With its cover open, a switch must not be closed, so a sprung pin has to rise 5 mm and bar the rocker. Heights are measured down from the shut cover's inner face, which holds the pin down. The rocker's wing lies between 13.4 and 16.0 mm, and its edge passes 2.7 mm from the pin's axis; with the cover shut it must swing by freely. A fixed cup guides the pin: its bore is 11.2 mm from 20.8 to 39.5 mm, and its 2 mm floor has a 5.2 mm hole. In the cup stands a spring, 9 mm outside and 7.6 mm inside, which must be 10.5 mm long when the cover is shut. The pin must not jump out. Only a hand can push the rocker then, as the handle leaves with the cover. Quantity: 3,000 a year.

The pin needs a thin part to let the wing pass and a thick part to stop it, one above the other. It is turned in one piece from free-cutting steel and zinc plated.

The stem is 4 mm across, which clears the wing by 0.7 mm. Above 5.4 mm it would rub. It is 17 mm long, so with the cover shut the body's top waits 1 mm below the wing.

The body is 11 mm across and 12 mm long, and slides in the 11.2 mm bore. When it rises 5 mm it stands 1.3 mm above the wing's top face and overlaps its edge by 2.8 mm. Its lower end is still in the bore.

A 5 mm tail runs through the spring and the hole in the cup's floor, and so guides the pin a second time. The spring pushes on the step between tail and body. A clip in a 4 mm groove near the tail's end meets the floor after 5 mm and keeps the pin in.

The part in FreeCAD (millimetres):

```python
"""Lock pin. It stands on the top of its clip's groove: a tail for the spring, the body, and a stem that the rocker's wing passes."""

import FreeCAD as App
import Part
from FreeCAD import Vector

G12 = 2.66
G10 = 3.42
PLAY = 0.2
ROLLED = 1  # the height of a bush's rolled rim
DEPTH = 110
BRIDGE_Z = 85.5
BRIDGE_TOP = BRIDGE_Z + G12
AXLE_COLLAR = 1.2
THROWER_TOP = BRIDGE_TOP + G10
BUSH_Z = THROWER_TOP + PLAY + AXLE_COLLAR
ROCKER_Z = BUSH_Z + ROLLED
LOCK_D = 11
LOCK_STEM = 4
LOCK_TAIL = 5
LOCK_RISE = 5
LOCK_TOP = ROCKER_Z - 1
LOCK_BODY = 12
CUP_L = 17
CUP_Z = BRIDGE_Z - CUP_L


def turned(steps, z=0):
    """A stepped pin that rises from z."""
    cylinders = []
    for d, length in steps:
        cylinders.append(Part.makeCylinder(d / 2, length, Vector(0, 0, z)))
        z += length
    return cylinders[0].multiFuse(cylinders[1:]).removeSplitter()


tail = LOCK_TOP - LOCK_BODY - CUP_Z + LOCK_RISE

result = turned([(LOCK_TAIL, 1.25), (4, 0.75), (LOCK_TAIL, tail), (LOCK_D, LOCK_BODY), (LOCK_STEM, DEPTH - LOCK_TOP)], -2)
Part.show(result)
```
